- Covers the speed readout of a workshop machine: three red LED digits behind a painted aluminium panel.
- The panel is 1.5 mm thick, with an opening of 40 × 23 mm whose corners are rounded 1 mm.
- Behind the panel, 10 mm are free on every side of the opening, and 2 mm in depth.
- The digits must read clearly in a bright shop; unlit segments should disappear.
- It keeps dust and scale out, and takes a poke from a gloved finger.
- No screw heads may show on the front.
- 3,000 a year.

Red acrylic passes the digits' light and darkens everything else behind the panel, so unlit segments fade. The piece is a flat rectangle of 1 mm sheet, which a laser cuts with clean edges and without a mould.

At 48 × 31 mm it overlaps the opening by 4 mm on each side. That gives 48 × 31 − 40 × 23, about 570 mm², for glue on the panel's back, and seals the opening all round. A finger presses the glued rim away from the panel, but only over a small span.

The corners are rounded 2 mm. One millimetre of thickness stays within the 2 mm of depth.

CAD program (FreeCAD, mm):

```python
"""Readout window."""

import FreeCAD as App
import Part
from FreeCAD import Vector

READOUT = (40, 23)
FILTER_T = 1
FILTER_R = 2

width, height = READOUT[0] + 8, READOUT[1] + 8

window = Part.makeBox(width, height, FILTER_T, Vector(-width / 2, -height / 2, 0))
upright = [e for e in window.Edges if abs(e.CenterOfMass.z - FILTER_T / 2) < 1e-6]
window = window.makeFillet(FILTER_R, upright)

result = window
Part.show(result)
```
